- Job: the rear one of two members that join the legs of a wheeled console and carry its floor plate.
- Datum: the middle of its underside; x runs across the console.
- Legs: their 3 mm floor sheets lie at height 0, centred at x ±405, where the castors stand. The member enters each leg through an opening 50.6 mm wide in the inner wall, at x ±315. The outer wall's inside is at x ±493.5.
- Floor plate: its underside lies 50 mm up, from x -312 to 312, and it bears on the member.
- Load: a lifting column in the middle of the plate levers this member up with as much as 2,500 N.
- Indoors; it becomes a fixed part of a steel chassis.
- 30 a year.

The neighbours leave a space 50 mm high and 50.6 mm wide, so a standard 50 mm square tube fits. Mild steel welds to the sheets it joins, and the only work is a saw cut at each end.

The wall is what I have to choose. With the castors 810 mm apart, 2,500 N in the middle gives 2,500 x 810 / 4 = 506 N m. A 2 mm wall has a section modulus of about 5,700 mm³, so the stress is near 90 MPa, against a yield of 235 MPa.

The tube is 960 mm long. It runs 75 mm past each castor's axis, which gives it a long seat on the leg's floor sheet. It stops 13.5 mm short of the outer wall, so saw tolerance doesn't matter. It has no holes.

The model, in FreeCAD:

```python
"""Rear cross tube."""

import FreeCAD as App
import Part
from FreeCAD import Vector


BEAM = 50
REAR_BEAM_T = 2
BEAM_HALF = 480


def rounded_bar(gap, radius):
    """A square bar along x, a gap inside the beam's outline, with rounded long edges."""
    side = BEAM - 2 * gap
    bar = Part.makeBox(2 * BEAM_HALF, side, side, Vector(-BEAM_HALF, -side / 2, gap))
    long_edges = [e for e in bar.Edges if e.Length > BEAM]
    return bar.makeFillet(radius, long_edges)


def cross_tube(wall):
    return rounded_bar(0, 2 * wall).cut(rounded_bar(wall, wall))


tube = cross_tube(REAR_BEAM_T)

result = tube
Part.show(result)
```
